An instrument tray sticks out from a Venus lander's belly, and its outer part hangs from two landing struts. Each link stands on the tray's flat top, where it is welded. Above that face, at 100.8 mm, is the centre of an M6 threaded hole in a strut's pad, whose vertical face is 16 mm wide. Tray and instruments weigh about 8 kg. If the two links carry it all, each is pulled with 6.7 kN at the 170 g of entry, cold, and with 1.8 kN at the 45 g of landing, at 490 °C. Four links are needed a year.

The link is mainly pulled, so I use a flat bar: 18 mm wide, 4 mm thick and 112 mm long, laser-cut from titanium grade 2 and welded on end to the tray.

A 6.6 mm hole at 100.8 mm clears the M6 screw. It is the weakest section, with (18 − 6.6) × 4 = 46 mm² left. Entry gives 6,700 / 46 = 147 MPa there, a little over half the cold yield of this titanium. The pull enters at one face, so some bending comes on top, and a load test has to confirm the link. Landing gives 39 MPa, which matters because the metal is much weaker at 490 °C.

Above the hole's centre 11 mm remains, so the screw can't tear out of the end. The bar's width gives the screw head a full seat. Tumbling takes off the cut edges.

CAD program (FreeCAD, mm):

```python
"""Tray hanger."""

from math import asin, cos, radians, sin, tan

import FreeCAD as App
import Part
from FreeCAD import Vector

CLEAR = {1.6: 1.8, 3: 3.4, 4: 4.5, 5: 5.5, 6: 6.6, 8: 9, 10: 11}  # ISO 273 clearance holes
FOOT_SPREAD, TOP_SPREAD = 28, 9
FOOT_PIN, TOP_PIN = (733, 171), (432, 500)  # radius and height
SPOILER_Z = 234
TRAY_T = 12
HANGER = (18, 4, 112)
HANGER_ALONG = 189


def polar(r, azimuth, z=0):
    return Vector(r * cos(radians(azimuth)), r * sin(radians(azimuth)), z)


foot = polar(FOOT_PIN[0], FOOT_SPREAD, FOOT_PIN[1])
top = polar(TOP_PIN[0], TOP_SPREAD, TOP_PIN[1])
STRUT_RISE = asin((TOP_PIN[1] - FOOT_PIN[1]) / (top - foot).Length)
HANGER_EYE_Z = FOOT_PIN[1] + HANGER_ALONG * tan(STRUT_RISE) - SPOILER_Z - TRAY_T

hanger = Part.makeBox(*HANGER, Vector(-HANGER[0] / 2, -HANGER[1] / 2, 0))
eye = Part.makeCylinder(CLEAR[6] / 2, HANGER[1] + 2, Vector(0, -HANGER[1] / 2 - 1, HANGER_EYE_Z), Vector(0, 1, 0))

result = hanger.cut(eye)
Part.show(result)
```
